- Clamps the worm wheel against a shoulder on a dividing head's spindle, and must not work loose.
- Spindle thread: M30 × 1.5, about 7 mm long, ending in a relief just before the wheel.
- The wheel ends in a drum 42 mm across, against which this part bears.
- A loose lock ring, bore 42.04 mm and outside 60 mm, floats on that drum and must not slide off it.
- Room: it goes into the housing with the spindle through a 63 mm bore. The housing's floor is 11 mm from the drum's end face.
- Tightened with a spanner on the bench, before the spindle goes in.
- A key carries the torque. The worm pushes the wheel along the spindle with about 150 N at worst: 800 N on the teeth × (tan 3.6° + 0.12 for friction).
- Oily, enclosed.
- 1,500 a year.

With only about 150 N along the spindle, strength does not decide this nut. It is turned from free-cutting steel, which threads cleanly, and is 8 mm long, leaving 3 mm to the housing's floor.

The outside is 48 mm for two reasons. The round sides reach 3 mm beyond the 42 mm drum, so they keep the lock ring on it. They also give 9 mm of wall, enough to take an M4 × 8 set screw wholly below the surface.

That screw goes in radially at half the nut's length and locks it on the spindle. Its tip is brass, to spare the thread.

Two flats, 41 mm across, take the spanner. They leave 5.5 mm of wall, too little to bury the screw, so its hole is in a round side.

The model, in CadQuery:

```python
"""Wheel nut."""

import cadquery as cq

WHEEL_NUT_L = 8
WHEEL_THREAD = 30
WHEEL_NUT_D = 48
WHEEL_NUT_FLATS = 41
WHEEL_NUT_HOLE_D = 4
WHEEL_NUT_HOLE_DEPTH = (WHEEL_NUT_D - WHEEL_THREAD) / 2 + 2

nut = (
    cq.Workplane("XY")
    .circle(WHEEL_NUT_D / 2)
    .circle(WHEEL_THREAD / 2)
    .extrude(WHEEL_NUT_L)
    .edges("%CIRCLE")
    .chamfer(0.5)
)

flats = cq.Workplane("XY").box(
    2 * WHEEL_NUT_FLATS, WHEEL_NUT_FLATS, WHEEL_NUT_L, centered=(True, True, False)
)
nut = nut.intersect(flats)

hole = (
    cq.Workplane("YZ", origin=(WHEEL_NUT_D / 2, 0, WHEEL_NUT_L / 2))
    .circle(WHEEL_NUT_HOLE_D / 2)
    .extrude(-WHEEL_NUT_HOLE_DEPTH)
)
nut = nut.cut(hole)

result = nut
```
